- Fixed part of a brushless drone motor: holds the stator outside and two bearings inside, and bolts to the arm. 1,200 a year.
- Datum: motor axis, top face of the arm; mm.
- Arm: four M3 screws from below on a 19 circle, at 45° to the arm. They reach 3 above the face.
- Bearings: 6 x 12 x 4, at z = 2.5 to 6.5 and 9 to 13. Each outer ring has a 7.9 bore.
- Stator: nominal 14 bore, made 14.05 to leave room for the glue, from z = 6 to 13, bonded. Its windings hang down to z = 4.
- Three leads, 2 diameter on a 2.1 pitch, drop beside the axis at radius 10, on the arm's inboard side.
- The turning bell is 33.2 across; its lower edge is at z = 5.
- Loads: 25 N of thrust upward through the lower bearing; 0.30 N m peak torque.

Both bearings and the stator must share one axis, so I turn them from one bar of 7075-T6, then mill the outline and tap the holes. The wall between bearing seat and stator is only 1 mm, which is why I want the strong alloy.

The seats are 11.99 mm for a light press. Between them the bore narrows to 10.8 mm and leaves a 0.6 mm shoulder. The lower bearing pushes up against it: 25 N on 21.3 mm² is 1.2 MPa. A 15.2 mm step outside carries the stator at z = 6.

The flange is 30 mm across and 3.5 mm thick, which gives the screws 3 mm of thread and clears the windings by 0.5 mm. Peak torque puts about 8 N on each screw.

Four scallops of 6.5 mm radius turn the flange into a cross. They save weight, and the inboard one lets the three leads drop past with 0.5 mm to spare.

The part in CadQuery (millimetres):

```python
"""Motor base. A cross with four M3 holes, and the tube that carries the stator outside and the two bearings inside."""

import math
import cadquery as cq

MOTOR_PCD = 19  # four M3: the mounting face of a 2807 motor
STATOR_BORE = 14
STATOR_Z = 6
BEARING = (6, 12, 4)  # MR126ZZ
BEARING_Z = (2.5, 9)
BASE_D, BASE_T, BASE_TUBE_D, BASE_WAIST_D, SCALLOP = 30, 3.5, 15.2, 10.8, (14.5, 6.5)
BEARING_PRESS = 0.01

MOTOR_PITCH = MOTOR_PCD / math.sqrt(2)

seat, top = (BEARING[1] - BEARING_PRESS) / 2, BEARING_Z[1] + BEARING[2]
part = (
    cq.Workplane("XZ")
    .polyline([
        (seat + 0.3, 0), (BASE_D / 2, 0), (BASE_D / 2, BASE_T - 1), (BASE_D / 2 - 1, BASE_T), (BASE_TUBE_D / 2, BASE_T),
        (BASE_TUBE_D / 2, STATOR_Z), (STATOR_BORE / 2, STATOR_Z), (STATOR_BORE / 2, top - 0.3), (STATOR_BORE / 2 - 0.3, top),
        (seat + 0.3, top), (seat, top - 0.3), (seat, BEARING_Z[1]), (BASE_WAIST_D / 2, BEARING_Z[1]),
        (BASE_WAIST_D / 2, BEARING_Z[0] + BEARING[2]), (seat, BEARING_Z[0] + BEARING[2]), (seat, 0.3)])
    .close()
    .revolve(360, (0, 0, 0), (0, 1, 0))
)
scallops = cq.Workplane("XY").polarArray(SCALLOP[0], 0, 360, 4).circle(SCALLOP[1]).extrude(BASE_T)
holes = cq.Workplane("XY").rarray(MOTOR_PITCH, MOTOR_PITCH, 2, 2).circle(3 / 2).extrude(BASE_T)  # M3

result = part.cut(scallops).cut(holes)
```
